- Stiffens the 1.2 mm sheet panels that line an air shower, from behind.
- Each cabin has twelve: four on each of two nozzle panels, two on a plain wall panel, two on the ceiling. That makes 3600 a year.
- Datum: back of the panel's sheet, at the middle of the rib; mm.
- The panel is held by screws 828 apart along the rib.
- Fixed seats for the panel's edges lie 13.8 behind the sheet and end 400 from the middle on both sides. Anything deeper must fit between them.
- Tightest place across the rib: 35, between the nozzles' rims and a cross seat.
- Load: 380 Pa of air from behind. The busiest rib supports a strip 331 wide.
- Clean air touches it. The visible face of the panel must stay smooth.

Without ribs a 1.2 mm sheet this wide would bulge and drum under the air pressure. An angle is the simplest stiffener: a 20 mm foot to spot weld to the sheet and a 30 mm leg standing up from it. One size serves all twelve places. It is 1.2 mm DC01, laser cut, folded once and powder coated together with its panel.

The busiest rib carries 380 Pa x 0.331 m = 126 N/m. Over 828 mm that is 126 x 0.828²/8 = 10.8 N m. The angle's section modulus is about 270 mm³, so the stress is 40 MPa even without help from the sheet, and the sag is about 0.7 mm.

The leg reaches deeper than the panel's edge seats, so the rib has to end before them. At 780 long it keeps 10 mm clear at each end. The 20 mm foot also fits the 35 mm beside the nozzles.

CAD program (CadQuery, mm):

```python
"""Panel rib."""

import cadquery as cq

T = 1.2
FLANGE = 20  # spot-welded laps
STIFFENER = (780, 30)


def angle_bar(length, height, t=T):
    """An angle along x, with its foot on z = 0 and its heel on the axis. The inside radius is t."""
    return (
        cq.Workplane("YZ")
        .polyline([(-FLANGE, 0), (0, 0), (0, height), (-t, height), (-t, t), (-FLANGE, t)])
        .close()
        .extrude(length / 2, both=True)
        .edges("|X")
        .edges(cq.selectors.NearestToPointSelector((0, -t, t)))
        .fillet(t)
        .edges("|X")
        .edges(cq.selectors.NearestToPointSelector((0, 0, 0)))
        .fillet(2 * t)
    )


result = angle_bar(*STIFFENER)
```
